Inside a granulator's feed hopper we need a baffle that takes scrap from the mouth to the rear wall. It must hide the knives from the mouth, stop chips flying straight out, and lengthen the way for an arm.

Datum is the inside corner of front wall and roof. The mouth spans 16.5 to 201.5 mm behind it. At the mouth's rear edge an apron hangs 42 mm down. The rear wall's inner face is at 472 mm, upright down to 377 mm below the roof. The chamber's opening lies 588 mm down, from 130 to 354 mm back. The side walls are 296 mm apart.

Scrap includes stiff runners up to 300 mm long, which must not bridge between baffle and rear wall. The slots at apron and rear wall must pass them but stay under 120 mm for arm safety. Allow 12 kg of scrap lying on the baffle, 118 N. Operators clean it at every colour change. Annual quantity is 300.

A single slope would send a long runner nose-first into the rear wall, where it could lodge. I therefore fold the baffle: 400 mm at 35°, then 95 mm at 60°.

From the fold to the rear wall is 176 mm, measured along the first slope. A 300 mm runner has its middle over the fold after 150 mm, so it tips down before its nose arrives.

The baffle starts at the front wall, 20 mm below the roof. This leaves 96 mm under the apron. The lower edge ends about 96 mm from the rear wall, so both slots pass scrap and stay under 120 mm. That edge is also about 376 mm back, beyond the chamber's opening at 354 mm, so a chip thrown straight up meets the baffle.

It is 1.5 mm DC01 sheet, cut by laser, folded, and carried by both side walls. With 118 N spread over it, the stress is 118 × 296/8/(495 × 1.5²/6) = 24 MPa. The upper face is plain, so it wipes clean.

The model, in CadQuery:

```python
"""Hopper baffle.

The origin lies on the front wall, 20 mm below the roof and midway between the side walls: x runs back, y up, z across the hopper.
"""

import math
import cadquery as cq


def sin(angle):
    return math.sin(math.radians(angle))


def cos(angle):
    return math.cos(math.radians(angle))


def polar(radius, angle):
    return radius * cos(angle), radius * sin(angle)


def add(a, b):
    return a[0] + b[0], a[1] + b[1]


HOPPER_W = 300
HOPPER_T = 2
BAFFLE_T = 1.5
BAFFLE_L = 400
BAFFLE_SLOPE = 35
BAFFLE_LIP, BAFFLE_LIP_SLOPE = 95, 60  # a runner up to 350 long tips over the fold before its nose meets the hopper's back

fold, lip = polar(BAFFLE_L, -BAFFLE_SLOPE), polar(BAFFLE_LIP, -BAFFLE_LIP_SLOPE)
nose = add(fold, lip)

# the upper face's corner lies on the line that halves the fold
half_turn = (BAFFLE_LIP_SLOPE - BAFFLE_SLOPE) / 2
outside = add(fold, polar(BAFFLE_T / cos(half_turn), 90 - BAFFLE_SLOPE - half_turn))

plate = (
    cq.Workplane("XY")
    .polyline([
        (0, 0),
        fold,
        nose,
        add(nose, polar(BAFFLE_T, 90 - BAFFLE_LIP_SLOPE)),
        outside,
        polar(BAFFLE_T, 90 - BAFFLE_SLOPE),
    ])
    .close()
    .extrude(HOPPER_W / 2 - HOPPER_T, both=True)
)
plate = plate.edges(cq.selectors.NearestToPointSelector((*fold, 0))).fillet(BAFFLE_T)
plate = plate.edges(cq.selectors.NearestToPointSelector((*outside, 0))).fillet(2 * BAFFLE_T)

result = plate
```
